This catch holds down the rear of a pool robot's lid. It slides fore and aft in the lid, snaps shut by itself and opens at a finger's push. Datum: the edge of the body's ledge, at its underside; the ledge lies behind it.

The slideway is 24.6 mm wide and 3.45 mm high, with its floor 7.6 mm up, and ends 7.5 mm ahead. Its roof is two ribs along the slide, 16.6 mm apart at their lower edges and open between. A 7 mm spring of 0.7 mm wire, 16 mm long as fitted, pushes rearward from a seat 31.5 mm ahead, 15.7 mm up. A rib 12.4 mm ahead stops the catch. The lid's rear face is 12.5 mm behind, with a notch 25 mm wide. Travel is 4 mm. If the robot is turned over, a 50 N basket puts 34 N on the catch. 20,000 a year, in pool water.

It slides wet and ungreased, so it is acetal, moulded in one piece and parted along its middle, which needs no slides.

A plate 24 mm wide and 3 mm thick runs in the slideway. From it a hook reaches down past the ledge and 2.5 mm under it. A 4 mm push therefore frees it with 1.5 mm to spare. The hook's lower side slopes, so the closing lid drives it back against the spring.

The rear end stands 4 mm out of the lid, as a finger pad 6 mm high, and is flush when pressed. An upright pad with a 4.6 mm peg centres the spring, and its rear face meets the stop rib.

The plate is weakest where the slideway ends, 8.75 mm from the middle of the hook's grip: 34 × 8.75 / (24 × 3² / 6) = 8 MPa, little for acetal.

CAD program (build123d, mm):

```python
"""Latch. x runs across the lid, y rearward, z up; the brief's datum, the ledge's lower edge, lies at y = 157.5, z = 202.26."""

import math
from build123d import *

WALL = 2.5  # covers
DRAFT = 1
FINE_DRAFT = 0.6  # ribs, seats and deep walls
SIDES = (1, -1)  # left, right
BACK = (0, 1, 0)
WAIST_Y = -92
WAIST_Z = 186
WAIST_RISE = 4.3
BASKET_REAR_Y = 156
LATCH_W = 24
LATCH_Z = 210
LATCH_T = 3
LATCH_PAD_Y = 142
SPRING_D = 7
SPRING_Z = 218


def tan(degrees):
    return math.tan(math.radians(degrees))


def peg(at, way, d, length, draft=DRAFT):
    """A round boss or core pin: d across at `at`, widening by the draft along `way`."""
    plane = Plane(origin=at, z_dir=way)
    if not draft:
        return Solid.make_cylinder(d / 2, length, plane)
    return Solid.make_cone(d / 2, d / 2 + length * tan(draft), length, plane)


def shifted(points, by, closed=False):
    """A polyline moved sideways, to the right of its direction. Corners are (u, v) or (u, v, blend radius)."""
    out = []
    for i, (u, v, *blend) in enumerate(points):
        ends = [(points[i - 1], points[i])] * (closed or i > 0) + [(points[i], points[(i + 1) % len(points)])] * (closed or i < len(points) - 1)
        ways = [Vector(b[0] - a[0], b[1] - a[1]).normalized() for a, b in ends]
        normal = Vector(ways[0].Y + ways[-1].Y, -ways[0].X - ways[-1].X) / (1 + ways[0].dot(ways[-1]))
        turn = math.copysign(1, ways[0].cross(ways[-1]).Z)
        out.append((u + by * normal.X, v + by * normal.Y, max(blend[0] + by * turn, 0.3) if blend and blend[0] else 0))
    return out


def blended(points, closed=False):
    """The edges of a polyline of (u, v, blend radius) corners."""
    edges, stops = [], []
    for i, (u, v, *blend) in enumerate(points):
        here = Vector(u, v)
        if not (blend and blend[0]):
            stops.append((here, None, here))
            continue
        before, after = ((Vector(*points[k % len(points)][:2]) - here).normalized() for k in (i - 1, i + 1))
        half = math.radians(before.get_angle(after)) / 2
        reach = blend[0] / math.tan(half)
        stops.append((here + before * reach, here + (before + after).normalized() * blend[0] * (1 / math.sin(half) - 1), here + after * reach))
    for i, (start, middle, end) in enumerate(stops):
        if middle is not None:
            edges.append(Edge.make_three_point_arc(start, middle, end))
        if closed or i < len(stops) - 1:
            edges.append(Edge.make_line(end, stops[(i + 1) % len(stops)][0]))
    return edges


def outline(points, grow=0):
    """A closed, anticlockwise outline of (u, v, blend radius) corners, grown all round."""
    return Wire(blended(shifted(points, grow, closed=True), closed=True))


def oblong(u, v, radius=0):
    return [(u[0], v[0], radius), (u[1], v[0], radius), (u[1], v[1], radius), (u[0], v[1], radius)]


def drafted(points, plane, start, end, draft=DRAFT, grow=0):
    """The outline on `plane`, drawn from level `start` to `end`; it narrows by the draft on the way."""
    levels = ((start, grow), (end, grow - abs(end - start) * tan(draft)))
    return Solid.make_loft([plane.offset(level) * outline(points, by) for level, by in levels], ruled=True)


ACROSS = Plane.YZ  # (y, z), level = x


def waist_z(y):
    return WAIST_Z + (y - WAIST_Y) * tan(WAIST_RISE)


HOOK_Y = BASKET_REAR_Y - 2  # front of the latch's hook

top, catch, pad = LATCH_Z + LATCH_T, waist_z(HOOK_Y + 3.5) - WALL - 0.15, LATCH_PAD_Y
profile = [(pad - 9.5, LATCH_Z), (HOOK_Y, LATCH_Z), (HOOK_Y, catch - 6.5), (HOOK_Y + 2.6, catch - 6.5), (HOOK_Y + 6, catch - 1), (HOOK_Y + 6, catch), (HOOK_Y + 3, catch), (HOOK_Y + 3, LATCH_Z),
           (170.5, LATCH_Z), (170.5, LATCH_Z - 3), (174, LATCH_Z - 3), (173.5, top), (pad - 9.5, top)]
with BuildPart() as latch:
    add([drafted(profile, ACROSS, 0, side * LATCH_W / 2, FINE_DRAFT) for side in SIDES])
    add([drafted(oblong((pad, pad + LATCH_T), (top - 1, SPRING_Z + 5)), ACROSS, 0, side * 6, FINE_DRAFT) for side in SIDES])  # the spring's pad
    add(peg((0, pad - 4, SPRING_Z), BACK, SPRING_D - 2.4, 5, 2))

result = latch.part
```
